- Closes the top of a hollow sheet-steel column at the corner of a welding cart, against spatter and dust.
- Datum: the column's outer front left corner; x to the right, y to the back.
- Column: 120 mm wide, 105 mm deep at its left wall and 95 mm at its right wall, open at the back. Outside corner radii are 10 mm at front left and 24 mm at front right.
- Two tabs, flush with the column's top, have M4 threads at (15, 51) and (62, 15).
- A 40 x 40 mm frame post stands up through the column, centred on (62, 50), and runs on above it. A frame rail behind the post is flush with the column's top.
- A push bar's bracket is bolted to the post's front face. Its underside is 15 mm above the column's top, and it covers the front screw.
- The lid goes on before the push bar is bolted on and the table top is fitted over the post.
- No load but a hand leaning on it.
- 100 a year.

A flat plate is enough, since tabs and rail already lie in one plane and support it. It is laser cut from 2 mm DC01 and painted, with no fold.

The outline follows the column, with the same 10 and 24 mm front corners, so that no edge stands out at the front to catch a sleeve. The rear corners are only broken, at 3 mm; the right one stands 10 mm behind the end of the column's right wall, and a sleeve can still catch there.

The post passes through a closed window of 43 x 43 mm, which leaves 1.5 mm on each side for the welded frame's error. An open slot would let the lid come off sideways, but would also leave a gap for spatter. The price is that the table top and the push bar have to come off before the lid can.

Two 4.5 mm holes take the M4 screws. The narrowest strip, between the front hole and the window, is 11 mm wide.

The model, in CadQuery:

```python
"""Left lid. x and y are measured from the middle of the cart, so the brief's datum lies at (-420, -595); z = 0 is the lid's underside, on the column's top."""

import cadquery as cq

CLEAR = {2.5: 2.9, 3: 3.4, 4: 4.5, 5: 5.5, 6: 6.6, 8: 9, 10: 11}
TUBE = 40
POST_X = 358
POST_YS = (-545, 130, 480)
SKIN = 2
TAB_HOLE = 15
SKIN_X, SKIN_FRONT, BAY_LEFT = 420, -595, -300
COLUMN_BACK = -490

# Where the screws stand in the column's top tabs
screws = [(-SKIN_X + TAB_HOLE, COLUMN_BACK - 54), (-SKIN_X + 62, SKIN_FRONT + TAB_HOLE)]

post = (
    cq.Workplane("XY", origin=(-POST_X, POST_YS[0], 0))
    .rect(TUBE + 3, TUBE + 3)
    .extrude(SKIN)
    .edges("|Z")
    .fillet(2)
)

lid = (
    cq.Workplane("XY", origin=(-SKIN_X, SKIN_FRONT, 0))
    .box(BAY_LEFT + SKIN_X, COLUMN_BACK - SKIN_FRONT, SKIN, centered=False)
    .edges("|Z and <X and <Y")
    .fillet(10)
    .edges("|Z and >X and <Y")
    .fillet(24)
    .edges("|Z and >Y")
    .fillet(3)
    .cut(post)
    .faces(">Z")
    .workplane(origin=(0, 0, 0))
    .pushPoints(screws)
    .hole(CLEAR[4])
)

result = lid
```
